This wall closes the tail of a small tracked vehicle's welded hull. 100 are needed a year. Sizes are in mm, with x forward from a datum 628 ahead of the hull's tail and z up from the ground.

- It fits between two steel hull sides, 516 apart inside, and meets the 2 mm steel floor at x -410, z 140.
- Its top meets the shell at x -628, z 480.
- A hand must reach three panel fittings behind it, at z 280 and at 90 left, 0 and 90 right of the middle. The largest is 48 across.
- A door with a 500 long hinge hangs on it. The hinge's leaf is 25 wide and needs holding along its length. A 15 wide foam seal must lie flat all round the opening.
- A 34 diameter socket must reach the idler's nut beside the hull, anywhere from x -544 to -489 at z 127.
- It sees rain, mud and hosing.

The wall has to join steel sides and floor, so it is 2 mm S235, laser cut, folded and welded in. One strip 516 mm wide makes tail, sloping door face, heel and a short piece of floor, with three bends and no welds across it. The hull is powder coated after welding, to keep rain and mud from rusting the steel.

The door face leans 16 degrees, from z 376 down to z 190. From there the heel rises clear of the idler: with the nut furthest forward, its axis is about 27 mm from the wall's line, and the socket needs 17.

The doorway is 456 x 108 mm with 10 mm corners. It spans about z 216 to 320, so the 48 mm fitting at z 280 lies inside it. Flat sheet remains all round for the 15 mm seal.

Five 5.5 mm holes, 100 mm apart, lie under the hinge's leaf. Plug welds through them hold the leaf along its length and leave the sealing face clear.

The model, in CadQuery:

```python
"""Rear wall."""

import math
import cadquery as cq

SHEET = 2
HULL_Y, FLOOR_Z, CREASE_Z, TAIL_X = 260, 140, 482, -628
INNER_Y = HULL_Y - SHEET
KNEE_Z, SILL_Z, DOOR_TILT = 376, 190, 16
SILL_X = TAIL_X + (KNEE_Z - SILL_Z) * math.tan(math.radians(DOOR_TILT))
HEEL_X, BUTT_X = -450, -410  # the heel rises early enough for a socket to reach the idler's inner nut
HINGE_L = 500
DOORWAY = (456, 58, 166)
HINGE_PLUGS = [(k * HINGE_L / 5, -30) for k in range(-2, 3)]  # holes in the wall, which the fixed leaf's plug welds fill
CLEAR = {3: 3.4, 4: 4.5, 5: 5.5, 6: 6.6, 8: 9, 10: 10.5, 16: 16.5}
TILT = math.radians(DOOR_TILT)
DOOR_PLANE = cq.Plane((TAIL_X, 0, KNEE_Z), xDir=(0, -1, 0), normal=(-math.cos(TILT), 0, -math.sin(TILT)))
BENDS = "|Y and (not >Z) and (not >X)"


def outline(over=0):
    """The wall's outside, closed at the front and top, which lie further out by over."""
    front, top = BUTT_X + over, CREASE_Z - 2 + over
    return (
        cq.Workplane("XZ")
        .polyline([(TAIL_X, top), (TAIL_X, KNEE_Z), (SILL_X, SILL_Z), (HEEL_X, FLOOR_Z), (front, FLOOR_Z), (front, top)])
        .close()
    )


def doorway():
    width, top, bottom = DOORWAY
    opening = cq.Sketch().rect(width, bottom - top).vertices().fillet(10)
    return cq.Workplane(DOOR_PLANE).center(0, -(top + bottom) / 2).placeSketch(opening)


# sheet metal, bent at an inside radius of its thickness
inside = outline(2 * SHEET).offset2D(-SHEET).extrude(INNER_Y, both=True).edges(BENDS).fillet(SHEET)
wall = outline().extrude(INNER_Y, both=True).edges(BENDS).fillet(2 * SHEET).cut(inside)

plugs = cq.Workplane(DOOR_PLANE).pushPoints(HINGE_PLUGS).circle(CLEAR[5] / 2).extrude(-SHEET)

result = wall.cut(doorway().extrude(-SHEET)).cut(plugs)
```
